Six of these tie the two side walls of a quadcopter body together, so 12,000 a year. The walls are 1.5 mm sheet and stand against decks 41.6 mm wide, which have to end up clamped.

An M2 screw comes in along the axis at each end. At four rods it is 6 mm long and passes through the wall only. At the other two it is 10 mm long and passes through a 4.5 mm block as well as the wall. Those two together take a pull of 260 N from the arms.

One rod lies across the mouth of the battery bay, with its axis 2 mm below the surface that the battery slides over. It must not catch the battery. All six should be the same piece.

The decks decide the length: at 41.5 mm, the rod is 0.1 mm shorter than they are wide, so its screws pull the walls onto them. The battery decides the diameter. With the axis 2 mm under the sliding surface, 3.8 mm leaves 0.1 mm.

It is turned from 6061-T6. Being eleven times as long as it is thick, it is supported on a centre while the outside is cut. Both ends are tapped M2, 5.5 mm deep. The screws engage by 4.5 mm or 4 mm, so neither bottoms.

Two grooves near each end, 0.25 mm deep, lie over the tapped hole. The ring left there is 3.3 mm outside and 2 mm inside, so 130 N gives 130 / 5.4 = 24 MPa. The 3.2 mm waist starts 9.3 mm from each end, beyond the drill's point, so it never thins the wall round the thread.

The model, in build123d:

```python
"""Cross rod. Tapped M2 in both ends."""

import math
from build123d import *

M2 = 2.0
M2_CORE = 1.6
M2_MOUTH = 2.3  # countersink of a tapped hole
THREAD_DEEP, CORE_DEEP, DRILL_ANGLE = 5.5, 7, 118
INSIDE = 41.5
POST_D, WAIST_D, GROOVE_WIDE, GROOVE_DEEP, END_CHAMFER = 3.8, 3.2, 0.8, 0.25, 0.15
ROD_GROOVES, ROD_WAIST = (2.3, 5.9), 9.3  # from each end


def groove(z):
    r, half = POST_D / 2, GROOVE_WIDE / 2
    return [(r, z - half), (r - GROOVE_DEEP, z - half + GROOVE_DEEP), (r - GROOVE_DEEP, z + half - GROOVE_DEEP), (r, z + half)]


def waist(start, end):
    r, deep = POST_D / 2, (POST_D - WAIST_D) / 2
    return [(r, start), (r - deep, start + deep), (r - deep, end - deep), (r, end)]


def turned_outside(length, features):
    """(radius, z) from one end face to the other."""
    r = POST_D / 2
    return [(r - END_CHAMFER, 0), (r, END_CHAMFER), *features, (r, length - END_CHAMFER), (r - END_CHAMFER, length)]


ROD_OUTSIDE = turned_outside(INSIDE, [*(p for z in ROD_GROOVES for p in groove(z)), *waist(ROD_WAIST, INSIDE - ROD_WAIST), *(p for z in ROD_GROOVES[::-1] for p in groove(INSIDE - z))])
MOUTH = [(M2_MOUTH / 2, 0), (M2 / 2, (M2_MOUTH - M2) / 2)]

point = M2_CORE / 2 / math.tan(math.radians(DRILL_ANGLE / 2))
hole = [*MOUTH, (M2 / 2, THREAD_DEEP), (M2_CORE / 2, THREAD_DEEP), (M2_CORE / 2, CORE_DEEP), (0, CORE_DEEP + point)]
with BuildPart() as rod:
    with BuildSketch(Plane.XZ):
        Polygon(*ROD_OUTSIDE, *[(r, INSIDE - z) for r, z in hole], *hole[::-1], align=None)
    revolve(axis=Axis.Z)

result = rod.part
```
